This is the rear end frame of an equipment tower, 2 a year. Datum: mid-width; heights z above ground.

- Welded to: floor top, z 780; 40 mm posts centred on y ±340, with rails on top up to z 1,227; a roof 400 wide, top at z 1,500.
- Lower service panel: y ±272, z 800 to 1,158. M5 screws at y ±258, z 874 to 1,144 every 54, and at z 1,144, y 0, ±86, ±172.
- Upper service panel: y ±198, from z 1,242. M5 at (±150, 1,253) and (±100, 1,382).
- Aerial bracket: M8 at y 0, ±60, z 1,440, through the plate into a tapped bar, 10 thick, welded behind it. Cables leave above it, within y ±85, from z 1,485.
- Hood stay: M5 screw at (338, 1,246), through the plate into the stay's tapped foot.
- Lamp shelf: M5 at (205, 1,215) and (305, 1,215).
- Air duct, 40 across, at (255, 1,202); lamp lead at (170, 1,200).
- Load: 250 N sideways at the roof.
- Outdoors.

Many things fasten to this end, so one flat plate is made to hold them all in register. It is laser-cut from 5 mm S235, which gives six turns for each M5 thread. The panels and the shelf therefore need no nuts behind the plate.

It is 720 wide up to z 1,275, which takes in both posts, then narrows to the 400 mm roof. A window of 488 x 302 lies behind the lower panel, which overlaps it by 28 all round. A six-sided window, 352 wide, lies behind the upper one.

Beside the lower window 116 mm of plate remains at each edge. Under 250 N at the roof these two strips bend to about 2 MPa, so the plate also braces the tower and no diagonal is needed across the opening.

The duct hole is 42, for 1 mm all round, and the lead's hole 14, for a grommet. A notch 170 wide and 15 deep in the top edge lets the aerial cables out.

CAD program (build123d, mm):

```python
"""Rear portal, drawn lying flat.

x is the brief's y, to the right as seen from behind; y is the height above ground; z = 0 is the plate's inner face.
"""

from build123d import *

PLATE = 5
CLEAR = {3: 3.4, 5: 5.5, 6: 6.6, 8: 9, 10: 11, 12: 13.5, 16: 16.5}
FLOOR_Z = 775
TOWER_Y = 360
ROOF_Z = 1500
ROOF_Y = 200
BASE_Z = FLOOR_Z + PLATE
PORTAL_KNEE, PORTAL_NECK, NOTCH_Y, BRACKET_Z = 1275, 1400, 85, 1485
DOOR_Y, DOOR_Z, DOOR_LAP = 272, (800, 1158), 28
DOOR_HOLES = [(s * 258, 874 + 54 * i) for s in (-1, 1) for i in range(6)] + [(86 * i, 1144) for i in range(-2, 3)]
WINDOW = [(176, 1264), (176, 1342), (135, 1371)]  # hatch to the radiator hoses
GABLE_HOLES = [(-150, 1253), (150, 1253), (-100, 1382), (100, 1382)]
BRACKET_HOLES = [(60 * i, 1440) for i in (-1, 0, 1)]
RECEPTACLE_AT, RECEPTACLE_SCREW_Y = (290, 1245), (-15, 15)
STAY_FOOT = (338, 1246)
LAMP_LEAD = (170, 1200)
LEAD_D = 14
LAMP_SHELF_SCREWS = [(205, 1215), (305, 1215)]
FILTER_AT = (525, 255, 1281)
FILTER_PORT = (40, 1202)


def outline(points):
    face = Face(Wire.make_polygon([Vector(p) for p in points]))
    return face if face.normal_at().Z > 0 else -face


def mirrored(points):
    """A right half, bottom to top, closed by its mirror image."""
    return [*points, *((-x, y) for x, y in reversed(points))]


def holes(points, diameter, plane=Plane.XY, depth=None):
    """Drills the part being built: right through, or to a depth from the plane."""
    with Locations(*[plane * Pos(p) for p in points]):
        Hole(diameter / 2, depth)


RECEPTACLE_HOLES = [(-RECEPTACLE_AT[0] - y, RECEPTACLE_AT[1]) for y in RECEPTACLE_SCREW_Y]
rear = True

with BuildPart() as portal:
    with BuildSketch():
        add(outline(mirrored([(TOWER_Y, BASE_Z), (TOWER_Y, PORTAL_KNEE), (ROOF_Y, PORTAL_NECK), (ROOF_Y, ROOF_Z), (NOTCH_Y, ROOF_Z), (NOTCH_Y, BRACKET_Z)])))
        with Locations((0, sum(DOOR_Z) / 2)):
            RectangleRounded(2 * (DOOR_Y - DOOR_LAP), DOOR_Z[1] - DOOR_Z[0] - 2 * DOOR_LAP, 15, mode=Mode.SUBTRACT)
        add(outline(mirrored(WINDOW)), mode=Mode.SUBTRACT)
    extrude(amount=PLATE)
    holes(DOOR_HOLES + GABLE_HOLES, 5)
    holes(BRACKET_HOLES, CLEAR[8])
    holes([STAY_FOOT], CLEAR[5])
    if rear:
        holes(LAMP_SHELF_SCREWS, 5)
        holes([(FILTER_AT[1], FILTER_PORT[1])], FILTER_PORT[0] + 2)
        holes([LAMP_LEAD], LEAD_D)
    else:
        holes(RECEPTACLE_HOLES, CLEAR[5])

result = portal.part
```
